Air passes from a soft bellows into a tube of 5.5 x 3.5 mm through this fitting, which also has to seal the bellows' neck and lock it in a steel eye, at 1 bar and at 0.5 bar of vacuum. The neck has a 7 mm bore and a wall 1 mm thick inside a 9 mm eye, and measures 2.9 mm from the inner face of the bellows' end wall to the outer end of its bead. Some fittings go in from outside and others are pushed through the bellows from within, the air flow is 3.5 ml/s, and a glove takes 22, so 110,000 are needed a year.

Glue or welding on 110,000 joints a year would be slow, so the fitting seals by squeeze. Its shank is 7.4 mm across and presses the neck's wall from 1 to 0.8 mm against the steel eye.

A 7.8 mm lip at each end of the 2.9 mm shank catches the neck both ways, against pressure and vacuum. Each lip tapers to 6.9 mm, just under the neck's bore, so the fitting can start from either side.

The spigot is 4.5 mm long. Its 4 mm barb stretches the tube's 3.5 mm bore, and its own bore narrows to 1.8 mm, where 3.5 ml/s flows at only 1.4 m/s.

It is injection moulded in LDPE, which is tough and gives a little as the lips pass. A recess in the inner end keeps the walls even. One pin forms recess and bore, and two slides form the shank and the barb's neck.

CAD program (OpenSCAD, mm):

```openscad
// Collar.

$fn = 96;

BELLOWS_WALL = 0.6;
BEAD_L = 1.3;
// the seal: between shank and eye the neck's wall is squeezed from 1 to 0.8
SHANK_D = 7.4;
ROOT_R = 0.3;
LIP_R = 0.15;
// a lip with a lead-in at each end: a collar goes into the wetted neck from either side, and is caught both ways
LIP_D = 7.8;
LIP_LAND = 0.3;
LIP_L = 0.9;
LEAD_D = 6.9;
COLLAR_T = BEAD_L + LIP_L;
BORE_DRAFT = 0.015;
SPIGOT_SHANK = 3.5;
SPIGOT_CREST = 4;
SPIGOT_TIP = 2.9;
SPIGOT_BORE = 1.8;
SPIGOT_LENGTH = 4.5;
BARB_L = 2;
SHEET = 1;

// Outline points are [radius, z, fillet radius].

function reversed(points) = [for (i = [len(points) - 1 : -1 : 0]) points[i]];

function lip(z, way) = [
    [SHANK_D / 2, z, LIP_R],
    [LIP_D / 2, z, 0],
    [LIP_D / 2, z + way * LIP_LAND, 0],
    [LEAD_D / 2, z + way * LIP_L, 0]
];

// The outline, as (radius, z) from the steel eye's outer face, which lies 1.6 mm outward of the inner face of the bellows' end wall; z points to the tube: a shank between two lips.
function collar_rim() = concat(reversed(lip(-SHEET - BELLOWS_WALL, -1)), lip(BEAD_L, 1));

// The outline of the hollow that keeps the walls even, from its floor to its mouth.
function collar_recess() = [
    [LEAD_D / 2 - 1.1, COLLAR_T - 1.2, ROOT_R],
    [LEAD_D / 2 - 0.9, collar_rim()[0][1], 0]
];

// The outline of a tube's spigot, from its root to the bore.
function barb(root, length) =
    let (tip = root + length) [
        [SPIGOT_SHANK / 2, root, ROOT_R],
        [SPIGOT_SHANK / 2, tip - BARB_L - 0.3, 0],
        [SPIGOT_CREST / 2, tip - BARB_L, 0],
        [SPIGOT_TIP / 2, tip, 0],
        [SPIGOT_BORE / 2, tip, 0]
    ];

function xy(p) = [p[0], p[1]];
function unit(v) = v / norm(v);

// The arc of radius r that rounds corner p between its neighbours a and b.
function fillet(a, p, b, r, steps = 24) =
    let (
        u = unit(a - p),
        v = unit(b - p),
        half = acos(u * v) / 2,
        middle = unit(u + v),
        centre = p + middle * r / sin(half),
        facing = atan2(-middle[1], -middle[0]),
        sweep = sign(cross(u, v)) * (90 - half)
    )
    [for (i = [0 : steps])
        let (angle = facing + sweep * (1 - 2 * i / steps))
        centre + r * [cos(angle), sin(angle)]];

module rounded_polygon(points) {
    n = len(points);
    polygon([for (i = [0 : n - 1])
        each points[i][2] == 0
            ? [xy(points[i])]
            : fillet(xy(points[(i + n - 1) % n]), xy(points[i]), xy(points[(i + 1) % n]), points[i][2])]);
}

module collar(length = SPIGOT_LENGTH) {
    rotate_extrude()
        rounded_polygon(concat(
            [[SPIGOT_BORE / 2 + BORE_DRAFT * length, collar_recess()[0][1], 0]],
            collar_recess(),
            collar_rim(),
            barb(COLLAR_T, length)
        ));
}

collar();
```
